Job: tie the front of a track frame to the side of a crawler's hull, so that the frame can be unbolted. Datum: x forward from the hull's rear wall, y out from its middle, z up from the ground.
- Hull side: flat face at y 158, 8 mm thick, with M8 clearance holes at x 335 and 425, z 110 and 150. The screws come from inside the hull, with 8 mm left to hold in.
- Inner frame plate, y 181–189: top edge z 178, x 314–446, welded on.
- Outer frame plate, y 281–289: top edge z 133, welded on.
- A 70 mm spring lies between the plates, centred at y 235, z 133.
- The track's guide horns pass above at z 222.
- Load: about 10 kN upward from the inner plate, when the whole 400 kg robot stands on the front wheel. A stiff post at the frame's rear keeps it from twisting.
- Needed: 80 a year.

The part has to bridge a spring and reach two plates of different height, so I fold one 8 mm S235 strip, 132 mm long, into an uneven channel. Its web lies at z = 178 to 186: on the inner plate's edge, 10 mm above the spring and 36 mm below the horns. The outer leg comes down to z = 133 and meets the outer plate edge to edge. The inner leg runs down to z = 92 to take both rows of screws.

The load has to cross the 23 mm between hull and inner plate. On that lever it gives 10,000 × 23 / (132 × 8² / 6) = 163 MPa, about 70 % of yield.

The four holes are tapped M8 through the 8 mm leg, one diameter of thread. No nuts are needed on the track side, where no spanner would reach them.

The model, in build123d:

```python
"""Beam saddle. y and z are the brief's; x = 0 is the saddle's middle, 380 forward of the hull's rear wall."""

import math
from build123d import *

Y = Vector(0, 1, 0)
Z = Vector(0, 0, 1)
BEND_R = {3: 3, 4: 4, 5: 5, 6: 12, 8: 10}  # inner radius for each thickness
TUB_HALF = 150
TUB_T = 8
TRACK_Y = 235
AXLE_Z = 133
BEAM_GAP, BEAM_T = 92, 8
BEAM_OUT = TRACK_Y + BEAM_GAP / 2 + BEAM_T
SADDLE_X = (314, 446)
SADDLE_TOP = 186
SADDLE_SCREWS = [(x, z) for x in (335, 425) for z in (110, 150)]


def sin(degrees):
    return math.sin(math.radians(degrees))


def tan(degrees):
    return math.tan(math.radians(degrees))


def facing(at, way, across=None):
    """The place at a point, with its z along way and its x along across."""
    return Location(Plane(origin=at, z_dir=way, x_dir=across))


TUB_OUT = TUB_HALF + TUB_T


class Outline(BaseSketchObject):
    """A closed outline through points (x, y), or (x, y, r) where the corner is rounded."""

    def __init__(self, *points, mode=Mode.ADD):
        ends, edges = [], []
        for before, here, after in zip(points[-1:] + points[:-1], points, points[1:] + points[:1]):
            p, r = Vector(*here[:2]), here[2] if len(here) > 2 else 0
            u, v = (Vector(*before[:2]) - p).normalized(), (Vector(*after[:2]) - p).normalized()
            half = u.get_angle(v) / 2
            ends.append((p + u * (r / tan(half)), p + (u + v).normalized() * (r / sin(half) - r), p + v * (r / tan(half))) if r else (p, None, p))
        for (a, middle, b), (following, _, _) in zip(ends, ends[1:] + ends[:1]):
            if middle is not None:
                edges.append(Edge.make_three_point_arc(a, middle, b))
            if (following - b).length > 1e-6:
                edges.append(Edge.make_line(b, following))
        face = Face(Wire(edges))
        super().__init__(face if face.normal_at().Z > 0 else -face, mode=mode)


class Strip(Outline):
    """The section of a bent sheet: the points are the corners of its outer face, and the metal lies to their left."""

    def __init__(self, thickness, *points, mode=Mode.ADD):
        p = [Vector(*q) for q in points]
        left = [Z.cross(b - a).normalized() for a, b in zip(p, p[1:])]
        shifts = [(a + b) * (thickness / (1 + a.dot(b))) for a, b in zip(left[:1] + left, left + left[-1:])]
        bent = [0] + [1] * (len(p) - 2) + [0]
        outer = [(q.X, q.Y, k * (BEND_R[thickness] + thickness)) for q, k in zip(p, bent)]
        inner = [((q + s).X, (q + s).Y, k * BEND_R[thickness]) for q, s, k in zip(p, shifts, bent)]
        super().__init__(*outer, *inner[::-1], mode=mode)


class Bore(BasePartObject):
    """A round hole down from the present place, through points (diameter, depth)."""

    def __init__(self, *steps):
        points = [(0, 0, 0), *((d / 2, 0, -z) for d, z in steps)] + ([(0, 0, -steps[-1][1])] if steps[-1][0] else [])
        super().__init__(Solid.revolve(Face(Wire.make_polygon(points)), 360, Axis.Z), mode=Mode.SUBTRACT)


class Through(Bore):
    def __init__(self, d, depth):
        super().__init__((d, 0), (d, depth))


middle = sum(SADDLE_X) / 2
with BuildPart() as saddle:
    with BuildSketch(Plane.YZ):
        Strip(BEAM_T, (BEAM_OUT, AXLE_Z), (BEAM_OUT, SADDLE_TOP), (TUB_OUT, SADDLE_TOP), (TUB_OUT, 92))
    extrude(amount=SADDLE_X[1] - middle, both=True)
    with Locations(*[facing((x - middle, TUB_OUT, z), -Y) for x, z in SADDLE_SCREWS]):
        Through(8, BEAM_T)

result = saddle.part
```
